Coolant leaves and re-enters a chiller through two ports in its rear panel. Both are this part. Depths count inward from the panel's outer face.

- Outside, it takes a male 1/2 NPT fitting, made up with sealant by a spanner. About 2 kg of filled hoses hang on it.
- The panel is 1.5 mm thick, with a 27.5 mm hole.
- Against the panel's inside lies a 5 mm plate that stops rotation. Its hole is 27.4 mm across, with two flats 24.2 mm apart. An M27 x 1.5 nut, 32 mm across flats and 6 mm high, follows.
- A copper pipe of 15.88 mm comes from inside, ends at 14 mm depth and is soldered in. Its next fitting begins at 42.8 mm.
- A corner post stands 18 mm from the axis inside, with a window beside the nut for its corners and the spanner; outside, a panel edge stands at 21 mm.
- Water or glycol, -15 to +35 °C, 5.5 bar.
- 3,000 a year.

Every hose fitting that a user tightens tries to turn the port and twist the soldered pipe behind it. Two flats, 24 mm apart, are therefore milled on the shank to sit in the plate. They start 1.2 mm behind the head, so a round neck still centres the port in the panel.

The body is turned from 32 mm hexagon bar. C360 brass cuts clean threads, takes solder and withstands the coolant. The head stands 13 mm proud and gives a spanner its grip.

The pipe thread is 14 mm deep and ends just before the flats begin. Behind it the 18.7 mm core still leaves 2.65 mm of wall at the flats. The thread is the straight 1/2-14 NPSC form, so sealant has to close the joint with a taper fitting.

The nut's thread runs from 4 to 14 mm depth; the nut sits between 6.5 and 12.5 mm. The tail has a 16 mm socket, 12 mm deep, which leaves 0.06 mm around the pipe for solder.

The part in CadQuery (millimetres):

```python
"""Port. z = 0 is the panel's outer face and z points outward, so the brief's depths are negative here."""

import math

import cadquery as cq

SIDES = (-1, 1)
NPT12 = (21.2, 1.814)  # ASME B1.20.1 at its gauge plane; made up with anaerobic sealant
M27_FINE = (27, 1.5)
CORES = {NPT12: 18.7}  # tap drills; 18.7 in place of 18.3 for 1/2 NPT
TAPPED = {NPT12: 14}  # depth of each port's thread
DRILL_POINT, MOUTH = 0.3, 0.4  # of a drill's diameter; chamfer at a thread's mouth
PORT_HEAD, PORT_FLATS, PORT_THREAD, PORT_SCREWED, PORT_TAIL, PORT_LONG, PORT_BORE, PORT_CORED = 13, 32, M27_FINE, 14, 22, 26, 14, 18
PORT_KEY = 24
PORT_NECK = 1.2
PIPE_HOLE = 16


def stud_end(size, long):
    """Section of a male thread's chamfered end."""
    d, pitch = size
    root = round(d - 1.5 * pitch, 1)
    return (root, -long), (d, (d - root) / 2 - long)


def crown(flats, z):
    """Section of the chamfer that takes off a hexagon's corners at its upper end."""
    return (1.2 * flats, z - 0.07 * flats), (0.96 * flats, z)


def hexagon(flats, z0, z1):
    return cq.Workplane("XY", origin=(0, 0, z0)).polygon(6, flats / math.cos(math.pi / 6)).extrude(z1 - z0)


def turned(*profile):
    """A body of revolution about z, from the (diameter, z) corners of its section."""
    return cq.Workplane("XZ").polyline([(d / 2, z) for d, z in profile]).close().revolve(360, (0, 0), (0, 1))


def turned_port():  # takes a male 1/2 NPT; cut as the standard's straight coupling thread, 1/2-14 NPSC
    outside = turned((0, -PORT_LONG), (PORT_TAIL - 1, -PORT_LONG), (PORT_TAIL, 0.5 - PORT_LONG), (PORT_TAIL, -PORT_SCREWED),
                     *stud_end(PORT_THREAD, PORT_SCREWED), (PORT_THREAD[0], 0),
                     (1.2 * PORT_FLATS, 0), *crown(PORT_FLATS, PORT_HEAD), (0, PORT_HEAD))

    thread, core = NPT12[0], CORES[NPT12]
    core_end = PORT_HEAD - PORT_CORED
    thread_end = PORT_HEAD - TAPPED[NPT12]
    bore = turned((0, -PORT_LONG), (PIPE_HOLE, -PORT_LONG), (PIPE_HOLE, -PORT_SCREWED), (PORT_BORE, -PORT_SCREWED),
                  (PORT_BORE, core_end - DRILL_POINT * (core - PORT_BORE)), (core, core_end),
                  (core, thread_end), (thread, thread_end),
                  (thread, PORT_HEAD - MOUTH), (thread + 2 * MOUTH, PORT_HEAD), (0, PORT_HEAD))

    return hexagon(PORT_FLATS, -PORT_LONG, PORT_HEAD).intersect(outside).cut(bore)


blank = turned_port()
key_flats = (
    cq.Workplane("XY", origin=(0, 0, -PORT_LONG))
    .pushPoints([(0, s * 0.75 * PORT_KEY) for s in SIDES])
    .rect(2 * PORT_KEY, PORT_KEY / 2)
    .extrude(PORT_LONG - PORT_NECK)
)

result = blank.cut(key_flats)
```
